Each of the two inlets on an infusion stopcock needs a cover that seals at 2 bar, comes off by hand at no more than 100 N mm, and can be put back. Measured back from the port's face, the port has a socket with a Ø4.29 mm mouth, 6% taper and 7.6 mm depth, and a Ø6.6 hub whose right-hand, two-start thread of Ø7.8, lead 5 mm, runs from 0.6 to 4.35 with ridges 0.35 mm wide at the crest; the valve's barrel, with its foot rim, begins at 9.0, and its handle sweeps past 7.1 mm from the port's axis. The shop's unscrewing cores form a pitch of 0.3 diameters at most. Alcohol, drugs and one dose of 25 kGy must not harm it, and 40 million are used a year.

The seal is a Luer cone, drawn into the socket by the thread. Its Ø3.97 tip touches 5.3 mm in and wedges home at 5.8, with 1.9 mm still free between the port's face and the cap's ceiling, so the cone always seats first.

An unscrewing core can't form a 2.5 mm pitch at this diameter, and at 40 million a year it would be slow. I injection mould the cap in medical polypropylene, in a radiation-stabilised grade because the plain one turns brittle after 25 kGy, and strip it off the core while warm. That asks for low ridges: crests of Ø7.4 in a root of Ø7.85 to 7.95, with 45° flanks, stretch by about 7%. They overlap the port's thread by 0.2 mm a side.

The cone is cored from the end face, which leaves walls of about 1 mm instead of a thick plug that would sink and spoil the taper. The skirt is Ø10.4 with 32 drafted flutes, and clears the handle.

The model, in FreeCAD:

```python
"""Port cap. Z is its axis, z = 0 its mouth and +Z points to its closed end; when it is tight, the port's face is at z = 6.9.

CAP_MOUTH, PORT_END and the ends of the port's thread are measured from the valve's axis, 14.6 behind the port's face.
"""

import math

import FreeCAD as App
import Part
from FreeCAD import Vector

LUER_TAPER = 0.06
MALE_TIP_D = 3.97
FEMALE_MOUTH_D = 4.29
THREAD_PITCH = 2.5
THREAD_STARTS = 2
PORT_THREAD_D = 7.8
PORT_RIDGE_W = 0.35
PORT_TURNS = 0.75
CAP_ROOT_D, CAP_CREST_D, CAP_RIDGE_W, CAP_FLANK = 7.85, 7.4, 0.8, 1.0
LUER_PRESS = 0.03
PLAY = 0.1  # a small gap
EDGE, LEAD_IN = 0.3, 0.5
PORT_END = 14.6
PORT_THREAD_END = 14.0
FLUTE_DEPTH, FLUTE_DRAFT, SEAM_STEP = 0.25, 0.015, 0.12
CAP_MOUTH, CAP_L, CAP_D, CAP_RIBS, CAP_SEAM, CAP_ROUND = 7.7, 9.9, 10.4, 32, 1.8, 1.1
DISH_D, DISH_DEPTH, SPOT_D, SPOT_DEPTH, CORE_D = 7.2, 0.15, 3.8, 0.1, 2.4
CAP_WALL = 1.1
THREAD_LEAD = THREAD_PITCH * THREAD_STARTS
WEDGE = (FEMALE_MOUTH_D + LUER_PRESS - MALE_TIP_D) / LUER_TAPER  # how far a cone enters a socket
PORT_THREAD_START = PORT_THREAD_END - PORT_TURNS * THREAD_LEAD
CAP_THREAD_START = PORT_THREAD_START - CAP_MOUTH - (PORT_RIDGE_W + CAP_RIDGE_W + CAP_FLANK * (PORT_THREAD_D - CAP_CREST_D)) / 2
CAP_TIP, CAP_CEILING = PORT_END - WEDGE - CAP_MOUTH, CAP_L - CAP_WALL


def cone_r(from_tip):
    return (MALE_TIP_D + LUER_TAPER * from_tip) / 2


def turned(*corners):
    """A half section revolved: corners (r, z) about Z, the first one sharp; a third number rounds that corner."""
    points = [Vector(corner[0], 0, corner[1]) for corner in corners]
    points.append(points[0])
    edges, last = [], points[0]
    for i in range(1, len(corners)):
        point = points[i]
        if len(corners[i]) == 3:
            radius = corners[i][2]
            back = (points[i - 1] - point).normalize()
            ahead = (points[i + 1] - point).normalize()
            half = back.getAngle(ahead) / 2
            start = point + back * (radius / math.tan(half))
            middle = point + (back + ahead).normalize() * (radius / math.sin(half) - radius)
            end = point + ahead * (radius / math.tan(half))
            edges.append(Part.makeLine(last, start))
            edges.append(Part.Arc(start, middle, end).toShape())
            last = end
        else:
            edges.append(Part.makeLine(last, point))
            last = point
    edges.append(Part.makeLine(last, points[0]))
    return Part.Face(Part.Wire(edges)).revolve(Vector(0, 0, 0), Vector(0, 0, 1), 360)


def fluted(ribs, *ends):
    """A ribbed grip between two ends (z, diameter over the ribs)."""
    sections = []
    for z, d in ends:
        arcs = []
        for rib in range(ribs):
            points = []
            for side in (-1, 0, 1):
                r = d / 2 - FLUTE_DEPTH * abs(side)
                angle = (rib + side / 2) * 2 * math.pi / ribs
                points.append(Vector(r * math.cos(angle), r * math.sin(angle), z))
            arcs.append(Part.Arc(*points).toShape())
        sections.append(Part.Wire(arcs))
    return Part.makeLoft(sections, True, True)


def seamed_grip(ribs, d, seam, length):
    """A ribbed grip that is widest at its parting seam, with a narrower band from there to the mouth."""
    band = fluted(ribs, (0, d - SEAM_STEP - 2 * FLUTE_DRAFT * seam), (seam, d - SEAM_STEP))
    return band.fuse(fluted(ribs, (seam, d), (length, d - 2 * FLUTE_DRAFT * (length - seam))))


def thread_ridges(root_d, crest_d, width, flank, start, turns):
    """The ridges of a right-hand Luer lock thread about Z, sunk a little into their wall."""
    root, crest = root_d / 2 + (PLAY if root_d > crest_d else -PLAY), crest_d / 2
    foot = width / 2 + flank * abs(root - crest)
    profile = Part.makePolygon([Vector(root, 0, -foot), Vector(crest, 0, -width / 2), Vector(crest, 0, width / 2),
                                Vector(root, 0, foot), Vector(root, 0, -foot)])
    helix = Part.makeHelix(THREAD_LEAD, turns * THREAD_LEAD, crest)
    ridge = Part.Wire(helix).makePipeShell([profile], True, True)
    ridge.translate(Vector(0, 0, start))
    return [ridge.rotated(Vector(0, 0, 0), Vector(0, 0, 1), 360 * k / THREAD_STARTS) for k in range(THREAD_STARTS)]


skirt, thread, dish_z = CAP_D / 2, CAP_ROOT_D / 2, CAP_L - DISH_DEPTH

# Mouth and Luer lock thread, which runs up to the ceiling, round the Luer cone that shuts the socket
inside = turned((0, 0), (thread + EDGE, 0), (thread + PLAY / 2, LEAD_IN), (thread, CAP_CEILING, EDGE),
                (cone_r(CAP_CEILING - CAP_TIP), CAP_CEILING, EDGE / 2), (cone_r(0), CAP_TIP, EDGE), (0, CAP_TIP))
for ridge in thread_ridges(CAP_ROOT_D, CAP_CREST_D, CAP_RIDGE_W, CAP_FLANK, CAP_THREAD_START, (CAP_L - CAP_THREAD_START) / THREAD_LEAD):
    inside = inside.cut(ridge)

# Cup with a dished end
cap = turned((0, 0), (skirt + PLAY, 0, 0.5), (skirt + PLAY, CAP_L, CAP_ROUND), (DISH_D / 2, CAP_L), (DISH_D / 2 - 2 * EDGE, dish_z), (0, dish_z))
cap = cap.common(seamed_grip(CAP_RIBS, CAP_D, CAP_SEAM, CAP_L))
cap = cap.cut(inside)
# The cone is cored from a spot face in the end
cap = cap.cut(turned((0, dish_z), (SPOT_D / 2, dish_z), (SPOT_D / 2, dish_z - SPOT_DEPTH), (CORE_D / 2, dish_z - SPOT_DEPTH),
                     (cone_r(0) - CAP_WALL + PLAY, CAP_TIP + CAP_WALL, EDGE), (0, CAP_TIP + CAP_WALL)))

result = cap
Part.show(result)
```
